A belt-driven generator on a mower swings on its lower front foot to tension its belts, and a slotted strap then locks it. Please design the piece that carries both the foot and the strap's fixed end. We build 300 a year.

All sizes are from the generator's shaft axis, seen from the pulley end. The foot's M8 pivot lies 66 mm below. The strap's end is fixed by an M8 bolt 88 mm to the front and 48 mm above; that bolt enters from the generator's side, and the back is hard to reach. A steel deck lies 80 mm below. A square steel beam stands on the front side, its face 105 mm away and its top 60 mm below the axis, with corners of 6 mm radius.

Foot and strap both bear on one plane. The belt guard starts 19 mm in front of it.

The belts pull the shaft with 520 N, which puts 240 N on the strap's end. The engine shakes everything.

Both fixings bear on one plane, so a single flat plate can carry them: 8 mm S235, laser-cut, which uses less than half of the 19 mm before the guard.

Its base stands on the deck for 135 mm and also meets the beam's face. That edge stops 14 mm up, where the beam's corner begins to curve away and a weld would have nothing to sit on. From there the post rises 4 mm clear of the beam.

The post widens from 26 mm at the strap's bolt to 40 mm at its foot. There, 100 mm below the bolt, 240 N gives 24 N m and about 11 MPa, low enough for steady shaking. A 20 mm radius leads it into the base.

The strap's hole is tapped M8 in the plate, since no one can hold a nut behind it. The pivot's hole is a plain 9 mm. The plate is welded in and coated with the frame.

The part in CadQuery (millimetres):

```python
"""Generator bracket. A base with the pivot's hole, and a post for the strap."""

import math
import cadquery as cq

CLEAR = {3: 3.4, 4: 4.5, 5: 5.5, 6: 6.6, 8: 9, 10: 11, 12: 13, 16: 17, 20: 20.5}
DECK_W = 20
REAR_BEAM_U = -155
REAR_BEAM = 50
GEN_U = -25
GEN_W = 100
GEN_PIVOT_R = 66
GEN_EAR_R = 78
GEN_POST_W = 26
GEN_POST_U = -126
GEN_BRACKET_T = 8
GEN_TOE_W = 34


def radial(radius, angle, centre=(0, 0)):
    return centre[0] + radius * math.cos(math.radians(angle)), centre[1] + radius * math.sin(math.radians(angle))


GEN_PIVOT, GEN_REACH = (0, -GEN_PIVOT_R), GEN_PIVOT_R + GEN_EAR_R
GEN_SHOULDER = math.degrees(math.acos((GEN_POST_U + GEN_POST_W / 2 - GEN_U) / GEN_REACH))
GEN_KNEE = radial(GEN_REACH, GEN_SHOULDER, GEN_PIVOT)

drop, post, toe = DECK_W - GEN_W, GEN_POST_U - GEN_U, REAR_BEAM_U + REAR_BEAM / 2 - GEN_U
base_top = GEN_PIVOT[1] + 14
post_foot = post + GEN_POST_W + 14

bracket = (
    cq.Workplane("XZ")
    .moveTo(toe, drop)
    .lineTo(30, drop)
    .lineTo(14, base_top)
    .lineTo(post_foot, base_top)
    .lineTo(post + GEN_POST_W, GEN_KNEE[1])
    .threePointArc((GEN_KNEE[0], GEN_KNEE[1] + GEN_POST_W / 2), (post, GEN_KNEE[1]))
    .lineTo(post, GEN_TOE_W - GEN_W + post - toe)
    .lineTo(toe, GEN_TOE_W - GEN_W)
    .close()
    .pushPoints([GEN_KNEE])
    .circle(8 / 2)
    .pushPoints([GEN_PIVOT])
    .circle(CLEAR[8] / 2)
    .extrude(-GEN_BRACKET_T)
)
bracket = (
    bracket
    .edges(cq.selectors.NearestToPointSelector((14, GEN_BRACKET_T / 2, base_top)))
    .fillet(10)
    .edges(cq.selectors.NearestToPointSelector((post_foot, GEN_BRACKET_T / 2, base_top)))
    .fillet(20)
)

result = bracket
```
